Users of a small air slide set its return stroke with this part. Positions are from the front face of the plate that holds it, positive toward the table.

- Plate: 12 mm thick, threaded M12 x 1.25 right through. Behind it goes a 6 mm high lock nut.
- The table's rear face comes back to +1 mm. The stop must just touch it there, and be adjustable until it stops the table 5 mm sooner.
- A urethane tip does the touching. It stands 5 mm proud, is 9.5 mm across, and has a foot 8 mm across and 3 mm long, with an 8.6 mm barb over the last 1.4 mm. Steel must back it.
- Adjustment is from behind, with a hexagon key.
- Load: 1,300 N along the axis.
- Room behind the plate: 20 mm.
- 4,000 a year, in workshop air.

The stop is a bolt without a head, threaded over its whole length, so the nut can go on from behind. Backed right off, its front end stands at −4 mm and 8 mm of it is still in the plate, about 7 mm after the chamfer. Turned in by 5 mm, its rear end is at −22 mm, still 4 mm behind the nut. That settles the length at 23 mm.

The front has a flat-floored cup, 8 mm across and 3 mm deep, so the tip's foot stands on steel and its shoulder rests on the rim. A groove 8.7 mm across at the floor holds the barb. It leaves about 0.9 mm under the thread's root, enough because the thrust goes into the floor.

A 6 mm hexagon socket, 5 mm deep, is broached into the rear. Free-cutting steel turns quickly, and nickel plating keeps rust off the thread.

CAD program (CadQuery, mm):

```python
"""Stop bolt. Z points toward the table, from the bolt's own front end, which lies at -4 from the plate's front face when backed right off."""

import math
import cadquery as cq

DRILL_POINT = 140
STOP_D = 12
STOP_L = 23
STOP_CHAMFER = 0.9
STOP_SOCKET, STOP_SOCKET_DEPTH = 6, 5
STOP_SOCKET_HOLE_DEPTH = 6.5                    # of the full diameter
TIP_HOLE_D, TIP_HOLE_DEPTH = 8, 3               # flat-floored cup, which the tip's foot fills
TIP_HOLE_MOUTH = 0.3                            # lead-in chamfer
TIP_BARB_D, TIP_BARB_L = TIP_HOLE_D + 0.6, 1.4
TIP_GROOVE_D, TIP_GROOVE_W = TIP_BARB_D + 0.1, TIP_BARB_L + 0.1


def point_length(d):
    return d / 2 / math.tan(math.radians(DRILL_POINT / 2))


bolt = (
    cq.Workplane("XY")
    .circle(STOP_D / 2)
    .extrude(-STOP_L)
    .edges("%CIRCLE")
    .chamfer(STOP_CHAMFER)
    .faces(">Z")
    .workplane(origin=(0, 0, 0))
    .hole(TIP_HOLE_D, TIP_HOLE_DEPTH)
    .faces(">Z")
    .edges(cq.selectors.RadiusNthSelector(0))
    .chamfer(TIP_HOLE_MOUTH)
)

# room for the tip's barb
groove = (
    cq.Workplane("XY", origin=(0, 0, -TIP_HOLE_DEPTH))
    .circle(TIP_GROOVE_D / 2)
    .extrude(TIP_GROOVE_W)
)

socket_hole = (
    cq.Workplane("XZ", origin=(0, 0, -STOP_L))
    .polyline([
        (0, 0),
        (STOP_SOCKET / 2, 0),
        (STOP_SOCKET / 2, STOP_SOCKET_HOLE_DEPTH),
        (0, STOP_SOCKET_HOLE_DEPTH + point_length(STOP_SOCKET)),
    ])
    .close()
    .revolve(360, (0, 0, 0), (0, 1, 0))
)

hex_socket = (
    cq.Workplane("XY", origin=(0, 0, -STOP_L))
    .polygon(6, STOP_SOCKET / math.cos(math.pi / 6))
    .extrude(STOP_SOCKET_DEPTH)
)

result = bolt.cut(groove).cut(socket_hole).cut(hex_socket)
```
